A screw feeder has to stand beside a machine table, level with its top. Design what it stands on; 30 a year.

**Datum:** the table's upper left edge, and the cabinet's rear face.

- Feeder: about 10 kg with its air regulator, and it vibrates. It stands on four 30 mm rubber feet at 190 × 178 mm (190 outward), centred 153 mm out from the edge and 178 mm from the rear face.
- Cabinet side: the table plate is 8 mm thick. Under it, flush with its edge, runs a 40 mm square steel rail. A 40 mm square steel leg stands at the rear corner, in the same plane. All of it can be welded to.
- Room: hoses rise 17 mm and 334 mm from the rear face, so stay between them. Air tubes cross 140 mm below the table top.

The load is a 10 kg cantilever that shakes: 101 N × 0.153 m = 15.5 N m at the table's edge. A flat plate would need to be thick. One 2 mm sheet with both sides folded down gives the depth instead, and needs no separate brackets.

- **Deck:** 290 mm out by 300 mm wide. The feet take up 220 × 208 mm.
- **Gussets:** 118 mm deep at the cabinet and 36 mm at the free end, since the moment falls to nothing there. The rear one is welded to the leg over 110 mm. The front one is welded only to the rail, 40 mm. Counted at that depth, half the moment gives 7,750 / (2 × 40² / 6) = 15 MPa, low enough for a vibrating load.

DC01 folds and welds well. The blank is laser-cut and bent twice. It is too large to tumble, so its cut edges are broken 0.3 mm by hand.

The model, in build123d:

```python
"""Feeder shelf. x = 0 is the table's left edge, and the shelf reaches out toward -x; z = 0 is the table's top.
y = 0 is the middle of the shelf's width, 180 mm from the cabinet's rear face; +y points to the rear."""

from build123d import *

CUT = Mode.SUBTRACT
SHEET_BREAK = 0.3  # brushed by hand onto the cut edges of sheets and covers that are too large to tumble
PLATE_SHEET = 2
SHELF_W = 290
SHELF_D = 300
SHELF_GUSSET = (36, 118)


def span(size):
    return size if isinstance(size, tuple) else (-size / 2, size / 2)


def outline_of(plane, corners):
    """A polygon; a corner with a third number is rounded to that radius."""
    with BuildSketch(plane) as outline:
        Polygon(*[corner[:2] for corner in corners], align=None)
        for x, y, radius in (corner for corner in corners if len(corner) == 3):
            fillet(outline.vertices().sort_by_distance((x, y, 0))[0], radius)
    return outline.sketch


def prism(plane, corners, length, mode=Mode.ADD):
    start, end = sorted(span(length))
    extrude(outline_of(plane.offset(start), corners), amount=end - start, dir=plane.z_dir, mode=mode)


def mirrored(half):
    """A whole outline from its right half."""
    return [*half, *[(-corner[0], *corner[1:]) for corner in reversed(half)]]


def fold(plane, path, thick, length, radius=None):
    """Bent sheet: the path is one of its faces, and the metal lies on the path's left."""
    radius, points = radius or thick, [Vector(p) for p in path]
    normals = [Vector(0, 0, 1).cross(b - a).normalized() for a, b in zip(points, points[1:])]
    near, far = [], []
    for point, before, after in zip(points, [normals[0], *normals], [*normals, normals[-1]]):
        other, turn = point + (before + after) * (thick / (1 + before.dot(after))), before.cross(after).Z
        near.append((point.X, point.Y, radius + thick * (turn > 0))[:3 if turn else 2])
        far.append((other.X, other.Y, radius + thick * (turn < 0))[:3 if turn else 2])
    prism(plane, near + far[::-1], length)


def break_edges(sheet, thick, size):
    """Chamfers the edges cut so far, on both faces of a flat or folded sheet; a size of 0 leaves them as they come off the laser."""
    if size:
        tangents = sheet.faces().filter_by(GeomType.CYLINDER).edges().filter_by(GeomType.LINE)
        chamfer([edge for edge in sheet.edges() if edge not in tangents and round(edge.length, 3) != thick], size)


edge_break = SHEET_BREAK

low, deep = SHELF_GUSSET
with BuildPart() as shelf:
    fold(Plane.YZ, mirrored([(SHELF_D / 2, -deep), (SHELF_D / 2, 0)]), PLATE_SHEET, (-SHELF_W, 0))
    prism(Plane.XZ, [(0, -deep), (-SHELF_W, -low), (-SHELF_W, -deep)], SHELF_D, CUT)
    break_edges(shelf, PLATE_SHEET, edge_break)

result = shelf.part
```
